- A throwaway closure that keeps dirt out of an air cylinder's port until the fitting goes in.
- Port: G1/8 thread, 8.8 mm across its crests, 9.75 mm deep, with a mouth countersunk to 10.5 mm. The face round it is flat and about 17 mm wide.
- The port's centre is 7.5 mm from the end face on which the cylinder may stand, so the closure must stay within that.
- It must hold through shipping, and come out with the fingers at no more than about 40 N.
- It must catch the eye, so that nobody leaves it in.
- No air pressure. Indoors, -10 to 60 °C.
- Two per cylinder: 60,000 a year.

At 60,000 a year a moulded part is the cheap answer, and soft LDPE can snap over a thread without harming it. I colour it red.

The shank tapers from 8.75 to 8.4 mm, so it slips past the 8.8 mm crests and leaves the mould easily. A 9.0 mm bead catches behind them. It is only 0.25 mm wider than the shank's root, so it also springs out of the mould without a slide. I estimate that it lets go at 30 N, to be tested.

An 11.4 mm neck covers the 10.5 mm mouth and seats on the flat face. It holds the flange 0.8 mm clear, which leaves a gap for a fingernail. The flange is 13.2 mm across, 6.6 mm from the centre, so the cylinder still stands on its end.

The plug is a cup with 0.8 mm walls, open to the outside: little material, quick cooling, and a shank that can give.

The model, in build123d:

```python
"""Port plug. A tapered cup with a bead to hold it and a flange to pull it by. Its origin lies under the flange."""

from build123d import *

FINE_EDGE = 0.2
CORNER_R = 0.5
PORT_CORE = 8.8
PLUG_FLANGE, PLUG_FLANGE_THICK, PLUG_NECK, PLUG_GAP = 13.2, 1, 11.4, 0.8
PLUG_ROOT, PLUG_TIP, PLUG_WALL = PORT_CORE - 0.05, PORT_CORE - 0.4, 0.8
BEAD_D, BEAD_R, BEAD_Z = PORT_CORE + 0.2, 0.45, -3.6  # it lets go at about 30 N
PLUG_LENGTH = 7


def corners(sketch, *points):
    """The vertices of a sketch at these points."""
    return [sketch.vertices().sort_by_distance((*point, 0))[0] for point in points]


flange, neck, root, tip = PLUG_FLANGE / 2, PLUG_NECK / 2, PLUG_ROOT / 2, PLUG_TIP / 2
step, floor = PLUG_WALL - PLUG_GAP, PLUG_WALL - PLUG_LENGTH
inside = [(neck - PLUG_WALL, PLUG_FLANGE_THICK), (neck - PLUG_WALL, step), (root - PLUG_WALL, step), (tip - PLUG_WALL, floor)]
with BuildPart() as plug:
    with BuildSketch(Plane.XZ) as half:
        Polygon((0, -PLUG_LENGTH), (tip, -PLUG_LENGTH), (root, -PLUG_GAP), (neck, -PLUG_GAP), (neck, 0), (flange, 0),
                (flange, PLUG_FLANGE_THICK), *inside, (0, floor), align=None)
        fillet(corners(half, (tip, -PLUG_LENGTH)), CORNER_R)
        fillet(corners(half, (root, -PLUG_GAP), (neck, 0), (flange, 0), *inside), FINE_EDGE)
        with Locations((BEAD_D / 2 - BEAD_R, BEAD_Z)):
            Circle(BEAD_R)
    revolve(axis=Axis.Z)

result = plug.part
```
